The weapon motor of a combat robot stands upright on a bearing housing, where opponents can hit it. Two facing shells are to enclose and brace it; this is one shell. Two are needed a year.

Heights are from the boom's underside, sideways distances from the motor's axis.

- The boom is 101.6 mm wide over its side walls, which are 44.45 mm high.
- Above the boom, the housing is 101.6 mm wide and 88.7 mm long. Two plates higher up are 101.5 × 88.7 mm.
- Each shell meets M6 threads at ±28 mm fore and aft, at heights of 25.5, 66.5, 233.5 and 342.65 mm. The lowest pair lies behind the boom's wall.
- The top plate's upper face is at 349 mm.
- A plug 22 mm wide sticks out 12 mm from the middle of the housing's rear face, from 58.5 to 88.5 mm high.
- Load: the 3.65 kg motor at 20 g, 720 N, on the plate at 233.5 mm.

Each shell has to cover one side and wrap round two corners, which is the shape of a channel. Stock 101.6 × 44.45 × 6.35 mm section in 6061-T6 has 88.9 mm between its flanges, so the 88.7 mm housing and plates fit inside. I saw it to 351 mm, which stands 2 mm above the top plate.

The web lies against the boom's wall, but the flanges would run into the boom. They are cut away for the first 44.95 mm, which leaves 0.5 mm above the boom's walls.

The flanges end 12.7 mm from the middle. Two facing shells thus leave a 25.4 mm slot, through which the 22 mm plug passes.

Eight M6 holes are countersunk from outside, so no screw head stands out to be struck. The top pair sets the shell's length: its countersinks are 6.72 mm in radius and lie 6.35 mm below the top plate's upper face, so in a shell sawn flush with the plate they would break through the edge by 0.37 mm. The extra 2 mm leaves them a rim of 1.6 mm. In the program, TOWER_TOP is the plate's height and doesn't follow TOWER_L, or the top holes would rise with the sawn end and miss their threads. If one shell took all 720 N, the moment at the upper housing screws would be 720 × 167 mm = 120 N m. On 6,200 mm³, the channel's weak way, that is 19 MPa. The weakest place is lower, where the flanges end and the web alone leads to the lowest screws: 120 × 19.45 / 41 = 57 N m on 680 mm³, or 84 MPa. 6061-T6 yields at about 240 MPa, so it holds.

CAD program (CadQuery, mm):

```python
"""Tower half, lying on its outer face.

Its height runs along x, from the boom's underside. TOWER_TOP and the names that end in _Z are heights above the floor.
"""

import cadquery as cq

CHANNEL_W, CHANNEL_H, WALL = 101.6, 44.45, 6.35
INSIDE_W = CHANNEL_W - 2 * WALL
DECK_Z = 63.5  # the boom's underside, above the floor
CLEAR = {3: 3.4, 4: 4.5, 6: 6.6, 8: 9.0}
SINK_D = 13.44  # ISO 10642 M6
FLANGE_BOLT_Z = 89
TOWER_L = 351  # 2 above the top plate, for a rim round the top countersinks
TOWER_TOP = 412.5  # the top plate's upper face
TOWER_NOTCH = CHANNEL_H + 0.5  # the flanges stop above the boom
PLATE_T = 12.7
STEADY_Z = 297
CAP_Z = TOWER_TOP - PLATE_T / 2
TOWER_SCREW_X, HOUSING_SCREW_Z = 28, 130
TOWER_SCREW_ZS = (FLANGE_BOLT_Z, HOUSING_SCREW_Z, STEADY_Z, CAP_Z)
SIDES = (-1, 1)


def channel_section(x):
    """The stock channel across x: back on z = 0, flanges up."""
    return (
        cq.Workplane("YZ", origin=(x, 0, 0))
        .polyline([
            (-CHANNEL_W / 2, 0),
            (CHANNEL_W / 2, 0),
            (CHANNEL_W / 2, CHANNEL_H),
            (INSIDE_W / 2, CHANNEL_H),
            (INSIDE_W / 2, WALL),
            (-INSIDE_W / 2, WALL),
            (-INSIDE_W / 2, CHANNEL_H),
            (-CHANNEL_W / 2, CHANNEL_H),
        ])
        .close()
    )


TOWER_SINKS = [(z - DECK_Z, side * TOWER_SCREW_X) for z in TOWER_SCREW_ZS for side in SIDES]

notch = cq.Workplane("XY", origin=(0, 0, WALL)).box(
    2 * TOWER_NOTCH, CHANNEL_W, CHANNEL_H, centered=(True, True, False)
)

half = (
    channel_section(0)
    .extrude(TOWER_L)
    .cut(notch)
    .faces("<Z")
    .workplane(origin=(0, 0, 0))
    .pushPoints(TOWER_SINKS)
    .cskHole(CLEAR[6], SINK_D, 90, depth=WALL)
)

result = half
```
